The base carries a tabletop ball launcher and its mechanism. Datum: table z 0, body axis x = y = 0, front toward −y; mm.

- Two shells, 163 across and 2 thick, land at z 29.3. Their bosses end at z 32, at (±38, ±54).
- The ball channel's bosses end at z 39, at (±11, −42), and z 45, at (0, −57). All seven are 5.5 across, with pilots open downward for the product's only screw, 2.6 × 8.
- The gear case's flange lies at z 20.5, with screw slots at (−15, 3), (−15, 20) and (36.7, 11.5).
- The 56 wide circuit board lies at z 29.9, with holes at (±23.5, 64).
- A 30 × 41.5 × 7 cell on a 1 mm pad centres on (−45, 4), under a strap with holes 20 either side. Its three 1 mm leads run from its rear end to the board.
- Four rubber feet, 10 × 3.

A hand may press 110 N down at 75 from the axis. Stay inside a 220 circle. Indoor use; 50,000 a year.

Fourteen neighbouring fixings at six heights, and one short screw for all of them, shape this piece. I mould it in ABS with every feature along z, so the tool needs no slides.

The 2 mm floor is sunk to z 3, which leaves depth for the cell. Where screws go up, hollow wells rise from the floor and put the head 2 mm below each neighbour's boss, so 8 mm screws reach. Where screws come down, posts end in 5.5 mm bosses with 2.1 mm pilots; below these the taller ones are cored from underneath, leaving walls of about 1.7 mm that do not sink.

A lip up to z 32 centres the shells with 0.3 mm of play at its foot, and is cut away at the rear for the board. The skirt flares to 99 mm radius and ends 2 mm above the table. The rubber feet carry normal weight, and the skirt catches the body if a hand tips it.

The model, in build123d:

```python
"""Base."""

import math
from build123d import *

WALL = 2  # base and shells
DRAFT = 0.6  # degrees, on hidden walls and bosses
SLOPE = math.tan(math.radians(DRAFT))


def polar(centre, radius, angle):
    return centre[0] + radius * math.cos(math.radians(angle)), centre[1] + radius * math.sin(math.radians(angle))


PILOT_D, CLEAR_D, BOSS_D, PILOT_DEPTH = 2.1, 2.9, 5.5, 8.5
FOOT_R, SKIRT_Z0, SKIRT_R, SKIRT_Z = 99, 2, 81.7, 29.3
SKIRT_MID = (89.5, 15)  # radius and height on the skirt's hollow flank
FLOOR_Z, FLOOR_R, TRAY_R = 3, 74.5, 76.7  # underside of the sunken floor, and the tray's radius below and above
FLOOR_TOP = FLOOR_Z + WALL
LIP_Z = 32  # top of the lip that centres the shells
SHELL_SCREWS = [(sx * 38, sy * 54) for sy in (-1, 1) for sx in (-1, 1)]
RUBBER_D = 10
RUBBER_FEET = [polar((0, 0), 62, a) for a in range(45, 360, 90)]
CHANNEL_FEET = [((-11, -42), 39), ((11, -42), 39), ((0, -57), 45)]  # place and height
CASE_BOTTOM = 20
CASE_SCREWS = [(-15, 3), (-15, 20), (36.7, 11.5)]
FLANGE_Z = CASE_BOTTOM + 0.5
CELL_AT, CELL_L, CELL_W, CELL_T, PAD_T = (-45, 4), 41.5, 30, 7, 1
STRAP_Z = FLOOR_TOP + PAD_T + CELL_T + 0.8
STRAP_SPAN = 40
STRAP_SCREWS = [(CELL_AT[0] + s * STRAP_SPAN / 2, CELL_AT[1]) for s in (-1, 1)]
FLOOR_CLIP_AT, LEAD_D = (CELL_AT[0], 36), 1  # the clip pinches the cell's three leads side by side
BOARD_Y = 64
BOARD_W = 56
BOARD_HOLES = [(-23.5, 0), (23.5, 0)]
BOARD_Z = SKIRT_Z + 0.6  # a plug's grip of 12.35 x 6.5 clears the skirt
POSTS = [*((at, FLANGE_Z) for at in CASE_SCREWS), *(((x, y + BOARD_Y), BOARD_Z) for x, y in BOARD_HOLES)]  # in the base, with their heights
UP = (Align.CENTER, Align.CENTER, Align.MIN)


def taper(at, z0, z1, r0, r1=None, mode=Mode.ADD):
    """An upright cylinder or cone, r0 at z0 and r1 at z1."""
    (low, r_low), (high, r_high) = sorted([(z0, r0), (z1, r0 if r1 is None else r1)])
    with Locations((*at, low)):
        if r_low == r_high:
            Cylinder(r_low, high - low, align=UP, mode=mode)
        else:
            Cone(r_low, r_high, high - low, align=UP, mode=mode)


def boss(at, root, tip, radius, mode=Mode.ADD):
    """A drafted boss or core pin that has this radius at its tip."""
    taper(at, root, tip, radius + abs(tip - root) * SLOPE, radius, mode)


def pilot(at, mouth, depth):
    """A screw's pilot hole with its lead-in; a negative depth runs upward."""
    taper(at, mouth, mouth - depth, PILOT_D / 2, mode=Mode.SUBTRACT)
    taper(at, mouth, mouth - math.copysign(0.3, depth), PILOT_D / 2 + 0.3, PILOT_D / 2, Mode.SUBTRACT)


with BuildPart() as base:
    with BuildSketch(Plane.XZ) as section:
        with BuildLine():
            flank = ThreePointArc((FOOT_R, SKIRT_Z0 + 0.8), SKIRT_MID, (SKIRT_R, SKIRT_Z))
            tray = Polyline(flank @ 1, (SKIRT_R - 2.4, SKIRT_Z), (TRAY_R + 1.6, LIP_Z), (TRAY_R, LIP_Z), (FLOOR_R, FLOOR_TOP), (0, FLOOR_TOP),
                            (0, FLOOR_Z), (FLOOR_R + 1.8, FLOOR_Z), (TRAY_R + 1.6, SKIRT_Z - WALL), (SKIRT_R - 1.3, SKIRT_Z - WALL))
            under = ThreePointArc(tray @ 1, (SKIRT_MID[0] - 2.3, SKIRT_MID[1]), (FOOT_R - 2, SKIRT_Z0))
            Polyline(under @ 1, (FOOT_R, SKIRT_Z0), flank @ 0)
        make_face()
        for corner, radius in (((FLOOR_R, FLOOR_TOP), 0.8), ((FLOOR_R + 1.8, FLOOR_Z), 2.6), ((TRAY_R + 1.6, SKIRT_Z - WALL), 0.6), ((SKIRT_R - 1.3, SKIRT_Z - WALL), 0.6)):
            fillet(section.vertices().sort_by_distance(corner)[0], radius)
    revolve(axis=Axis.Z)
    with Locations((0, SKIRT_R, SKIRT_Z)):  # the lip gives way to the board
        Box(BOARD_W + 4, 40, 10, align=UP, mode=Mode.SUBTRACT)
    # wells for the screws that go up into shells and channel
    for at, top, nest in [*((p, LIP_Z, 0) for p in SHELL_SCREWS), *((p, z, 0.8) for p, z in CHANNEL_FEET)]:
        taper(at, FLOOR_TOP, top + nest, 6.1, 5.4)
        taper(at, FLOOR_Z, top - WALL, 4.3, 3.6, Mode.SUBTRACT)
        taper(at, top - WALL, top, CLEAR_D / 2, mode=Mode.SUBTRACT)
        if nest:
            taper(at, top, top + nest, BOSS_D / 2 + 0.1, BOSS_D / 2 + 0.4, Mode.SUBTRACT)
    # hollow posts under gear case and board
    for at, top in POSTS:
        boss(at, FLOOR_TOP, top - PILOT_DEPTH, 4.1)
        boss(at, top - PILOT_DEPTH, top, BOSS_D / 2)
        boss(at, FLOOR_Z, top - PILOT_DEPTH - WALL, 2.4, Mode.SUBTRACT)
        pilot(at, top, PILOT_DEPTH)
    for at in STRAP_SCREWS:
        boss(at, FLOOR_TOP, STRAP_Z, BOSS_D / 2)
        pilot(at, STRAP_Z, PILOT_DEPTH)
    with BuildSketch(Plane.XY.offset(FLOOR_TOP)):  # ribs round the cell
        with Locations(CELL_AT):
            with GridLocations(CELL_W + 2.6, 24, 2, 2):
                Rectangle(1.2, 10)
            with Locations((0, -CELL_L / 2 - 1.3)):
                Rectangle(16, 1.2)
    extrude(amount=3)
    with BuildSketch(Plane.XY.offset(FLOOR_TOP)):  # clip for the cell's leads
        with Locations(FLOOR_CLIP_AT):
            with GridLocations(3 * LEAD_D + 1.2, 0, 2, 1):
                Rectangle(1.4, 5)
    extrude(amount=7, taper=1)
    for at in RUBBER_FEET:
        taper(at, FLOOR_Z, SKIRT_Z0, RUBBER_D / 2 + 1.5)
        taper(at, FLOOR_Z, SKIRT_Z0, RUBBER_D / 2 + 0.3, mode=Mode.SUBTRACT)
    taper((0, 0), FLOOR_Z, SKIRT_Z0, 4)  # pad for the sprue

result = base.part
```
